One a year is needed of the fixed ring in which a rover's arm turret turns. It stands on a plate with a 96 mm opening and six 5.5 mm holes on a 110 mm circle, and with that plate's top as datum it holds two ball bearings of 80 × 100 × 10 mm, the lower from 0 to 10 and the upper from 30 to 40, with a loose ring between their outer races. The arm loads them with 102 N m of tilting moment and 200 N of weight. The turning spindle is 86 mm across just above the bearings and carries a 6 mm pin at 55 mm radius, whose tip is 45 mm up; the housing must stop that pin against 45 N m, with nothing higher than 48 mm. The moving pin is in front when the arm faces ahead, and the turret turns equally far both ways, so the stop belongs straight behind (-X), in line with one of the six holes. It works outdoors.

The tilting moment acts over only 30 mm between the bearings' middles, so each pushes sideways with 3.4 kN. If their seats are out of line, the turret binds. Both seats are therefore one bore, 99.98 mm across and 40 deep, cut in a single pass from below.

A lip 3 mm thick, opened to 94 mm, closes the top. It holds the upper race and still clears the 86 mm spindle; the plate's edge holds the lower race. The housing is then 43 mm high, 2 mm under the moving pin.

The outside is 120 mm, which leaves a 10 mm wall. Six M5 threads sit in the middle of it, 14 mm deep; the moment pulls the worst one with about 620 N. A reamed hole in the top, 15 mm deep, takes a pressed 6 mm pin that stands 5 mm out and meets the moving one over 3 mm, at 820 N. The ring is turned in 6061 and painted black.

CAD program (CadQuery, mm):

```python
"""Turret housing."""

import cadquery as cq

PITCH = 0.8  # M5 coarse
EDGE = 0.5  # chamfer on turned edges
TIGHT = 0.02

BEARING_OUTSIDE, BEARING_WIDTH = 100, 10  # 6816
RACE_GAP, HOUSING_D, HOUSING_LIP = 20, 120, 3
LIP_D = 94
RACES = 2 * BEARING_WIDTH + RACE_GAP
HEIGHT = RACES + HOUSING_LIP
SCREW_D, SCREW_THREAD, SCREW_CIRCLE, SCREW_COUNT = 5, 14, 110, 6
STOP_PIN, STOP_PIN_R, STOP_PIN_OUT = (6, 20), 55, 5

outer = HOUSING_D / 2
seat = (BEARING_OUTSIDE - TIGHT) / 2
lip = LIP_D / 2

# The turned ring, with its edges chamfered
housing = (
    cq.Workplane("XZ")
    .polyline([
        (outer - EDGE, 0),
        (outer, EDGE),
        (outer, HEIGHT - EDGE),
        (outer - EDGE, HEIGHT),
        (lip + EDGE, HEIGHT),
        (lip, HEIGHT - EDGE),
        (lip, RACES + EDGE),
        (lip + EDGE, RACES),
        (seat, RACES),
        (seat, EDGE),
        (seat + EDGE, 0),
    ])
    .close()
    .revolve(360, (0, 0), (0, 1))
)

# Blind tapped holes, drilled three pitches deeper than their thread
core = (SCREW_D - PITCH) / 2
depth = SCREW_THREAD + 3 * PITCH
screw_hole = (
    cq.Workplane("XZ")
    .polyline([
        (0, 0),
        (SCREW_D / 2, 0),
        (SCREW_D / 2, SCREW_THREAD),
        (core, SCREW_THREAD),
        (core, depth),
        (0, depth + 0.6 * core),
    ])
    .close()
    .revolve(360, (0, 0), (0, 1))
)
screw_holes = (
    cq.Workplane("XY")
    .polarArray(SCREW_CIRCLE / 2, 0, 360, SCREW_COUNT)
    .eachpoint(lambda loc: screw_hole.val().moved(loc))
)
housing = housing.cut(screw_holes)

# Reamed hole for the stop pin
pin = (STOP_PIN[0] - TIGHT) / 2
pin_floor = HEIGHT - (STOP_PIN[1] - STOP_PIN_OUT)
pin_hole = (
    cq.Workplane("XZ")
    .polyline([(0, HEIGHT), (pin, HEIGHT), (pin, pin_floor), (0, pin_floor - 0.6 * pin)])
    .close()
    .revolve(360, (0, 0), (0, 1))
    .translate((-STOP_PIN_R, 0, 0))
)

result = housing.cut(pin_hole)
```
